A robot's handle slides up 200 mm on two upright posts so that a person can walk the machine. Heights are from the floor. Each post runs in two plastic bushes of 20.4 mm bore, one from z 544.5 to 561 and one from 628 to 644.5, and is fixed in a 20.2 mm hole in a 3 mm steel plate whose top is at z 670 when the handle is down. At z 532 a ball plunger holds one post down, and a sprung 4 mm pin locks the other up; both act from the rear. The underside of the lower bush is the upper stop. The worst load is half of a 150 N push at the grip, at z 875 with the handle raised. Splashes reach the posts. The screen's 4 mm cable runs down inside the post that the ball holds, and out at its foot. Two per machine make 4,000 a year, and one design should serve both sides.

Raised, the post sticks out 230 mm from the upper bush to the grip, so 75 N bends it with 17.3 N m. A 20 x 2 mm tube has a section modulus of 464 mm³ and sees 37 MPa, far below yield. Stock 304 tube needs only sawing, drilling, tapping and deburring, runs well in plastic and can be welded to the plate. Its 16 mm bore takes the cable: the M4 x 6 stop screw reaches 4 mm into it and leaves 12 mm.

The length is 347.5 mm. At full height the foot is still 22 mm below the lower bush, so both bushes go on guiding.

Every post gets all three holes and fits either side. The ball's hole, 3.5 mm, is 210 mm above the foot. The lock's is 10 mm above the foot and 5.5 mm wide for a 4 mm pin, to take up scatter in the stop. An M4 thread at 19 mm takes the stop screw, turned 60 degrees away from the other holes; its 7 mm head meets the bush after exactly 200 mm.

CAD program (CadQuery, mm):

```python
"""Handle post. The origin is the middle of its foot, 322 above the floor with the handle down; +X points to the rear."""

import math
import cadquery as cq

FRAME_PLATE_TOP = 670
THIN = 2
HEAVY = 4
POST_D = 20
POST_FOOT = 322
HANDLE_TRAVEL = 200
SHELF_Z = 550
DETENT_Z = 532
DETENT_D = 3.5
LOCK_HOLE = 5.5
X = (1, 0, 0)


def peg(start, way, d, length):
    """A cylinder."""
    return cq.Workplane(cq.Plane(origin=start, normal=way)).circle(d / 2).extrude(length)


STOP_WAY = (math.cos(math.radians(-60)), math.sin(math.radians(-60)), 0)
POST_STOP_Z = SHELF_Z - HEAVY - 5 - HANDLE_TRAVEL  # the stop screw's head meets the lower bush's flange


def post_holes():
    """Heights on the post of its holes for the detent and the lock, and of its stop screw."""
    return DETENT_Z - POST_FOOT, DETENT_Z - HANDLE_TRAVEL - POST_FOOT, POST_STOP_Z - POST_FOOT


def make_handle_post():
    down, up, stop = post_holes()
    return (
        cq.Workplane("XY")
        .circle(POST_D / 2)
        .circle(POST_D / 2 - THIN)
        .extrude(FRAME_PLATE_TOP - 0.5 - POST_FOOT)
        .cut(peg((0, 0, down), X, DETENT_D, POST_D))
        .cut(peg((0, 0, up), X, LOCK_HOLE, POST_D))
        .cut(peg((0, 0, stop), STOP_WAY, 4, POST_D))
    )


result = make_handle_post()
```
